This part joins a rover arm's upper link to the output shaft of its elevation joint.

Take the shaft's face as z = 0. The shaft offers an 11 mm pilot 2.5 mm high, six M5 threads on a 20 mm circle, the first at 30°, and two 3 mm dowels, 4.7 mm high, at 0° and 120° on a 22 mm circle. The link leaves square to the shaft at 180°, its axis at z = 18. It begins with a titanium sleeve: a 24.95 mm spigot, and a 31 mm shoulder that seats 17 mm from the shaft's axis.

Below z = 0 lies a fixed lid. Two of its lugs stand 3 mm past that face, 24° wide, between radii 17.8 and 23 mm. At mid travel they stand at 74° and 254°. They must stop the joint 35.5° each way, with blows of 90 N m.

The blocked joint bends the link with 56 N m. Expect dust and -105 °C. A key must reach the M5 screws from the far side, and a cap will close that opening, screwed through the link's root into an M4 thread in the end of the pilot. We build two a year.

A ball shape lets the link leave sideways while the screws stay reachable from the end. I turn it from titanium grade 2, the sleeve's own metal, so the two can be welded.

The outside is 46 mm across, with the ball's centre at z = 18 on the link's axis. A 29 mm bore runs in from the far side to a 5 mm floor. It just passes the six M5 heads, which span 28.5 mm. The screws hold about 72 N m by friction, and the dowels stand behind them when a stop is struck.

For the sleeve I mill a 32 mm spot face at 17 mm and a 25 mm hole into the bore.

Two notches in the underside, 3.5 mm deep and 95° wide, are the stops: 70° of travel, half a degree over at each end, and the lug's 24°. Each flank sees about 2.2 kN, or 140 MPa, against a yield near 275. Their 1.6 mm inner corners start inside the lugs' radius, so the lugs meet flat metal only.

The part in CadQuery (millimetres):

```python
"""Shoulder dome. Root of the upper arm, on the elevation shaft (z = 0); the tube leaves along -x."""

import math
import cadquery as cq

UPPER_PITCH = 4
TRAVEL = {"azimuth": 160, "elevation": 70, "elbow": 290, "wrist": 340, "turret": 350}
OVERTRAVEL = 0.5  # from each end of travel to the hard stop, degrees
SLIP = 0.02
EDGE = 0.3  # lead-in chamfer
CLOSE = {2: 2.2, 3: 3.2, 4: 4.3, 5: 5.3}
DOWEL = 3  # the hardened pins that clock and drive the joints
BIG_PILOT = 11
BIG_PCD = 20
BIG_SCREWS = 6
LINK_SCREW = 5
BIG_DOWEL_PCD = 22
BIG_DOWELS = (0, 120)
BIG_LOCK_D = 35
LID_BORE = BIG_LOCK_D + 0.6
BIG_STOPS, BIG_STOP_SPAN, BIG_STOP_H, NOTCH_CORNER = (40, 220), 24, 3, 1.6
ELEVATION_CLOCK = 30  # the elevation housing's turn in its mount, degrees
HUB_D = 46
HUB_FLOOR = 5
DOME_D = 46
DOME_OFFSET = 18
DOME_BORE = 29
DOME_FLAT = 17
SLEEVE_D = 31
SLEEVE_SPIGOT = 25


def polar(radius, angle):
    return radius * math.cos(math.radians(angle)), radius * math.sin(math.radians(angle))


def sector(inner, outer, middle, span, height):
    start, end = middle - span / 2, middle + span / 2
    return (
        cq.Workplane("XY")
        .moveTo(*polar(inner, start))
        .threePointArc(polar(inner, middle), polar(inner, end))
        .lineTo(*polar(outer, end))
        .threePointArc(polar(outer, middle), polar(outer, start))
        .close()
        .extrude(height)
    )


def circle_of(pcd, angles):
    return [polar(pcd / 2, a) for a in angles]


def spaced(count, start=0):
    return [start + k * 360 / count for k in range(count)]


def stop_notch(middle):
    """A sector of the dome that one of the lid's lugs runs in; its flanks are the hard stops."""
    span = TRAVEL["elevation"] + 2 * OVERTRAVEL + BIG_STOP_SPAN
    return (
        sector(LID_BORE / 2 - NOTCH_CORNER, HUB_D / 2 + 1, middle, span, BIG_STOP_H + 0.5)
        .edges("|Z")
        .filter(lambda e: math.hypot(e.Center().x, e.Center().y) < LID_BORE / 2)
        .fillet(NOTCH_CORNER)
    )


def shoulder_face_holes():
    """What a link needs to sit on a shoulder shaft, whose face is z = 0: screws and dowels."""
    screws = (
        cq.Workplane("XY")
        .pushPoints(circle_of(BIG_PCD, spaced(BIG_SCREWS, 30)))
        .circle(CLOSE[LINK_SCREW] / 2)
        .extrude(HUB_FLOOR)
    )
    dowels = (
        cq.Workplane("XY")
        .pushPoints(circle_of(BIG_DOWEL_PCD, BIG_DOWELS))
        .circle((DOWEL + SLIP) / 2)
        .extrude(HUB_FLOOR)
    )
    return screws, dowels


DOME_MOUTH = DOME_OFFSET + math.sqrt(DOME_D**2 - (DOME_BORE + 2) ** 2) / 2
DOME_TURN = ELEVATION_CLOCK + UPPER_PITCH  # the elevation housing's angle to the dome at mid travel

ball_x, ball_z = polar(DOME_D / 2, 20)

dome = (
    cq.Workplane("XZ")
    .moveTo(BIG_PILOT / 2, 0)
    .lineTo(DOME_D / 2, 0)
    .lineTo(DOME_D / 2, DOME_OFFSET)
    .threePointArc((ball_x, DOME_OFFSET + ball_z), (DOME_BORE / 2 + 1, DOME_MOUTH))
    .lineTo(DOME_BORE / 2 + EDGE, DOME_MOUTH)
    .lineTo(DOME_BORE / 2, DOME_MOUTH - EDGE)
    .lineTo(DOME_BORE / 2, HUB_FLOOR)
    .lineTo(BIG_PILOT / 2, HUB_FLOOR)
    .close()
    .revolve(360, (0, 0, 0), (0, 1, 0))
)

for holes in shoulder_face_holes():
    dome = dome.cut(holes)
for middle in BIG_STOPS:
    dome = dome.cut(stop_notch(DOME_TURN + middle))

# spot face and socket for the sleeve
flat = cq.Workplane("YZ", origin=(-DOME_FLAT, 0, DOME_OFFSET))
dome = dome.cut(flat.circle(SLEEVE_D / 2 + 0.5).extrude(-DOME_D / 2))
dome = dome.cut(flat.circle(SLEEVE_SPIGOT / 2).extrude(DOME_FLAT))

result = dome
```
